- Hangs a drone's battery below its frame, with a pump under that.
- Datum: aircraft's middle; x to either side, y rearward, z from the ground.
- Frame's underside at z = 567: M5 bolts at x = ±187, y = 162 and 202; 8 mm pins stick out 2 mm at y = 142 and 182.
- Battery: 270 × 124 mm, 13.5 kg, centred at y = 173, its foot at z = 380 on 5 mm pads at x = ±115.
- Guide rails, 24 × 150 × 8 mm, on both flanks at y = 170, z = 483, run in 5.5 mm deep grooves of the battery; M3 screws 52 mm above and below.
- Locking screws, M6, at y = 198, z = 400.
- Pump with mounts, 3.5 kg: M5 at x = ±110, y = 140 and 200.
- Landing: three times the weight.
- Wet. 300 a year.

One strip bent to a hat section joins frame, battery and pump without a joint. I take 3 mm 5052-H32, which bends at a 3 mm inside radius where 6061-T6 would tend to crack. Laser cutting and four bends need no special tool at 300 a year.

It is 90 mm wide and 276 mm between flanks, 3 mm clear of the battery on each side, which leaves the guides 0.5 mm of play in their grooves.

On landing, each side carries 17 × 9.81 × 3 / 2 = 250 N, 47.5 mm inboard of its bolts: 11.9 N m. Even if all of that bent a flank where its slots leave 54 mm, it would make 147 MPa, below yield.

Holes of 10 mm clear the frame's pins, so the flange lies flat. Slots of 18 × 110 mm beside the guides and three 40 mm holes in the floor save weight. The 9 mm holes take M6 rivet nuts.

The model, in CadQuery:

```python
"""Battery cradle. Origin in the middle of its floor's underside, which hangs at x = 0, y = 170, z = 372 on the aircraft."""

import cadquery as cq

ARM_Z = 600
CLEAR = {3: 3.4, 4: 4.5, 5: 5.5, 6: 6.6, 8: 9}  # clearance holes, ISO 273 medium
SHEET, BEND_R = 3, 3  # thickness of the strip, and also of the frame's decks, under which it hangs; the strip's inside bend radius
FRAME_H = 60
FRAME_LOW = ARM_Z - FRAME_H / 2
RAIL_X = 195
RAIL_W = 30
RAIL_BOLTS = (162, 202)
RAIL_BOLT_X = RAIL_X - 8  # the frame's bolts and pins stand 8 inboard of the middle of its rails
FRAME_PIN = (8, 16)
PIN_PROUD = 2
RAIL_PINS = (142, 182)
RAIL_PIN = (FRAME_PIN[0], FRAME_H + 2 * (SHEET + PIN_PROUD))
CRADLE_Y, CRADLE_W, CRADLE_HALF, CRADLE_FLOOR = 170, 90, 138, 375
GUIDE_Z = 483
GUIDE_SCREW = 52
BATTERY_LOCK = (198, 400)
BOBBINS = [(x, y) for x in (-110, 110) for y in (140, 200)]


def both_sides(points):
    return [(side * x, y) for side in (1, -1) for x, y in points]


def bends(corners):
    """Picks the edges that stand at these (x, z) corners, on both sides."""
    return lambda e: any(
        abs(abs(e.Center().x) - x) < 0.01 and abs(e.Center().z - z) < 0.01 for x, z in corners
    )


RAIL_PIN_SPOTS = [(RAIL_BOLT_X, y) for y in RAIL_PINS]


def moved(spots, by):
    return [(x + by[0], y + by[1]) for x, y in spots]


CRADLE_RISE = FRAME_LOW - SHEET - CRADLE_FLOOR
CRADLE_HALF_OUTLINE = [
    (CRADLE_HALF + SHEET, 0),
    (CRADLE_HALF + SHEET, CRADLE_RISE),
    (RAIL_X + RAIL_W / 2, CRADLE_RISE),
    (RAIL_X + RAIL_W / 2, CRADLE_RISE + SHEET),
    (CRADLE_HALF, CRADLE_RISE + SHEET),
    (CRADLE_HALF, SHEET),
]
CRADLE_OUTLINE = CRADLE_HALF_OUTLINE + [(-x, z) for x, z in CRADLE_HALF_OUTLINE[::-1]]
INSIDE_BENDS = [(CRADLE_HALF, SHEET), (CRADLE_HALF + SHEET, CRADLE_RISE)]
OUTSIDE_BENDS = [(CRADLE_HALF + SHEET, 0), (CRADLE_HALF, CRADLE_RISE + SHEET)]
CRADLE_AT = (0, CRADLE_Y, CRADLE_FLOOR - SHEET)

# the bent strip
cradle = (
    cq.Workplane("XZ")
    .polyline(CRADLE_OUTLINE)
    .close()
    .extrude(CRADLE_W / 2, both=True)
)
cradle = cradle.edges("|Y").filter(bends(INSIDE_BENDS)).fillet(BEND_R)
cradle = cradle.edges("|Y").filter(bends(OUTSIDE_BENDS)).fillet(BEND_R + SHEET)

# holes in the flanges and the floor
cradle = (
    cradle.copyWorkplane(cq.Workplane("XY", origin=(0, 0, CRADLE_RISE + SHEET)))
    .pushPoints(both_sides([(RAIL_BOLT_X, y - CRADLE_Y) for y in RAIL_BOLTS]))
    .hole(CLEAR[5])
    .pushPoints(moved(both_sides(RAIL_PIN_SPOTS), (0, -CRADLE_Y)))
    .hole(RAIL_PIN[0] + 2)  # room for the rail pins' ends
    .pushPoints(moved(BOBBINS, (0, -CRADLE_Y)))
    .hole(CLEAR[5])
    .pushPoints([(x, 0) for x in (-56, 0, 56)])
    .hole(40)
)

# holes through both flanks
cradle = (
    cradle.copyWorkplane(cq.Workplane("YZ", origin=(CRADLE_HALF + SHEET, 0, 0)))
    .pushPoints([(0, GUIDE_Z + side * GUIDE_SCREW - CRADLE_AT[2]) for side in (1, -1)])
    .hole(CLEAR[3])
    .pushPoints([(BATTERY_LOCK[0] - CRADLE_Y, BATTERY_LOCK[1] - CRADLE_AT[2])])
    .hole(9)  # M6 rivet nuts
)
windows = (
    cq.Workplane("YZ")
    .pushPoints([(side * 26, GUIDE_Z - CRADLE_AT[2]) for side in (1, -1)])
    .rect(18, 110)
    .extrude(CRADLE_HALF + SHEET, both=True)
    .edges("|X")
    .fillet(8)
)

result = cradle.cut(windows)
```
